This part holds the left front arm of a rescue drone to its hub. Datum: the hub's middle, on the arm's axis, x outward along the arm.

- The arm is an eight-sided aluminium tube, 24 mm across flats, starting at x = 39. Wires run on through it to the hub.
- A keel rail's outer face stands 30 mm from the hub's centreline, turned 15° from square to the arm, which sweeps forward. It has four M4 clearance holes, 46 × 32 mm apart, centred 11 mm ahead of the datum and 3 mm below the axis.
- Hub plates lie 27 mm below and 21 mm above the axis. M4 bolts join them at x = 80 on the axis and at x = 199, 17.5 mm to each side.
- Round each bolt stands a metal sleeve, 8 mm outside and 48 mm tall.
- The motor pulls up with 51 N at x = 600.
- Spray and salt; 60 a year.

The motor's pull makes 51 × 401 = 20.5 N m at the outer bolts. Over the 119 mm to the inner bolt that is a couple of 172 N, so the tube needs firm seats at those two places and little between.

I print it in PA12: the housing is hollow between its ribs, which no simple mould would release, and 60 a year pay for no tool. The cells open into the tube's bore, so loose powder gets out.

The sides are 1.2 mm thick, with five 2 mm ribs standing 3 mm proud. At x = 199 a solid web 7 mm thick bears on the tube between the bolts. The bore is 24.5 mm across flats, which leaves room for glue.

The housing is 47.8 mm high, 0.2 less than the sleeves, so the bolts squeeze metal and not nylon. A 4 mm flange lies on the rail, with four posts bored 5 mm for threaded inserts. Beyond x = 207 the end slopes down onto the arm.

CAD program (CadQuery, mm):

```python
"""Arm socket left."""

import math
import cadquery as cq

ARM_Z, SWEEP = 229, 15
ARM_AF = 24
ARM_PLAY, BOND = 0.5, 0.2  # how much wider the bore is than the tube, and a sleeve's hole than the sleeve; glue fills both
ARM_ROOT = 39
HUB_LOW = 202
HUB_TOP = 250
RAIL_X, RAIL_T = 27, 6
SOCKET_FROM, SOCKET_SLOPE, SOCKET_TO, SOCKET_WALL = 20, 207, 233, 1.2  # the end slopes from the second of these into the arm
SOCKET_SIDE, SOCKET_RIB = [(19, 0), (24, 22), (24, 38), (19, 48)], (2, 3)  # half width and height at each corner; a rib's thickness and rise
SOCKET_RIBS, SOCKET_BOLTS, BOLT_SPREAD = (43, 80, 117, 154, 191), (80, 199), 17.5  # one bolt through the tube's end, and a pair beside the tube
BOLT_SLEEVE, BOLT_BOSS_D, SOCKET_RELIEF = (8, 1), 10.8, 0.1  # metal sleeves take the bolts' squeeze off the nylon
ROOT_SCREWS, ROOT_Y, ROOT_T, INSERT_L = (46, 32), -11, 4, 8  # the socket's flange on the keel rail
LEAD_IN = 0.4
SIDES = (1, -1)


def polar(radius, angle):
    return radius * math.cos(math.radians(angle)), radius * math.sin(math.radians(angle))


def ring_of(diameter, count, first=0):
    return [polar(diameter / 2, first + 360 * k / count) for k in range(count)]


def corners_of(size, y=0):
    return [(i * size[0] / 2, y + j * size[1] / 2) for i in SIDES for j in SIDES]


def closed(half):
    """An outline from its right half."""
    return [*half, *[(-x, y) for x, y in reversed(half)]]


def outline(points, x):
    """A polygon across the arm."""
    return cq.Workplane("YZ", origin=(x, 0, 0)).polyline(points).close()


def octagon(across, x):
    return outline(ring_of(across / math.cos(math.pi / 8), 8, 22.5), x)


RAIL_H = HUB_TOP - HUB_LOW
RAIL_FACE = RAIL_X + RAIL_T / 2
ROOT_HOLES = [(ROOT_Y + y, z) for y, z in corners_of(ROOT_SCREWS, RAIL_H / 2)]
ARM_BOLTS = [(SOCKET_BOLTS[0], 0), *[(SOCKET_BOLTS[1], side * BOLT_SPREAD) for side in SIDES]]


def socket_section(x, wall=0, rise=0):
    """The housing's flat sides; with wall, the room inside them; with rise, a rib on them."""
    low, high = SOCKET_RELIEF + wall, RAIL_H - SOCKET_RELIEF - wall
    return outline(closed([(y + rise - wall, HUB_LOW - ARM_Z + min(max(z, low), high)) for y, z in SOCKET_SIDE]), x)


def socket_body(wall=0):
    """A straight housing, and an end whose eight faces slope onto those of the arm."""
    flat = (ARM_AF + ARM_PLAY) / 2 + SOCKET_WALL + LEAD_IN - 1.2 * wall
    side = flat * math.tan(math.pi / 8)
    mouth = outline(closed([(side, -flat), (flat, -side), (flat, side), (side, flat)]), SOCKET_TO)
    sections = (socket_section(SOCKET_FROM, wall), socket_section(SOCKET_SLOPE - wall, wall), mouth)
    return cq.Workplane(obj=cq.Solid.makeLoft([section.val() for section in sections], True))


def make_arm_socket_left():
    """x runs out along the arm from the middle of the hub."""
    rail = cq.Plane(
        origin=(*polar(RAIL_FACE, SWEEP), HUB_LOW - ARM_Z),
        xDir=(*polar(1, SWEEP + 90), 0),
        normal=(*polar(1, SWEEP), 0),
    )
    thick, rise = SOCKET_RIB
    socket = socket_body()
    for x in SOCKET_RIBS:
        socket = socket.union(socket_section(x, rise=rise).extrude(thick / 2, both=True))
    for start, end in zip(SOCKET_RIBS, (*SOCKET_RIBS[1:], SOCKET_TO - 11)):  # hollow between the ribs
        cell = cq.Workplane(origin=(start + thick / 2, 0, 0)).box(end - start - thick, 80, 80, centered=(False, True, True))
        socket = socket.cut(socket_body(SOCKET_WALL).intersect(cell))
    bosses = (
        cq.Workplane(origin=(0, 0, HUB_LOW - ARM_Z + SOCKET_RELIEF))
        .pushPoints(ARM_BOLTS)
        .circle(BOLT_BOSS_D / 2)
        .extrude(RAIL_H - 2 * SOCKET_RELIEF)
    )
    socket = socket.union(bosses)
    bearing = socket_section(SOCKET_BOLTS[1], SOCKET_WALL / 2).extrude(BOLT_SLEEVE[0] / 2 - 0.5, both=True)
    socket = socket.union(bearing)  # the tube bears here, between the outer bolts

    flange = (
        cq.Sketch()
        .push([(ROOT_Y, RAIL_H / 2)])
        .rect(ROOT_SCREWS[0] + 12, RAIL_H - 1)
        .reset()
        .vertices()
        .fillet(6)
    )
    socket = (
        socket
        .union(cq.Workplane(rail).placeSketch(flange).extrude(ROOT_T))
        .union(cq.Workplane(rail).pushPoints(ROOT_HOLES).circle(10 / 2).extrude(INSERT_L + 3))
        .cut(cq.Workplane(rail).pushPoints(ROOT_HOLES).circle(5 / 2).extrude(INSERT_L + 1))
        .cut(cq.Workplane(rail).rect(200, 200).extrude(-50))  # nothing behind the rail's face
    )

    lead_in = cq.Solid.makeLoft(
        [octagon(ARM_AF + ARM_PLAY + 2 * k, SOCKET_TO - LEAD_IN + k).val() for k in (0, 1)], True
    )
    return (
        socket
        .cut(octagon(ARM_AF + ARM_PLAY, ARM_ROOT).extrude(SOCKET_TO))
        .cut(cq.Workplane(obj=lead_in))
        .cut(cq.Workplane("YZ").circle((ARM_AF - 3) / 2).extrude(ARM_ROOT))
        .cut(cq.Workplane().pushPoints(ARM_BOLTS).circle(BOLT_SLEEVE[0] / 2 + BOND / 2).extrude(RAIL_H, both=True))
    )


result = make_arm_socket_left()
```
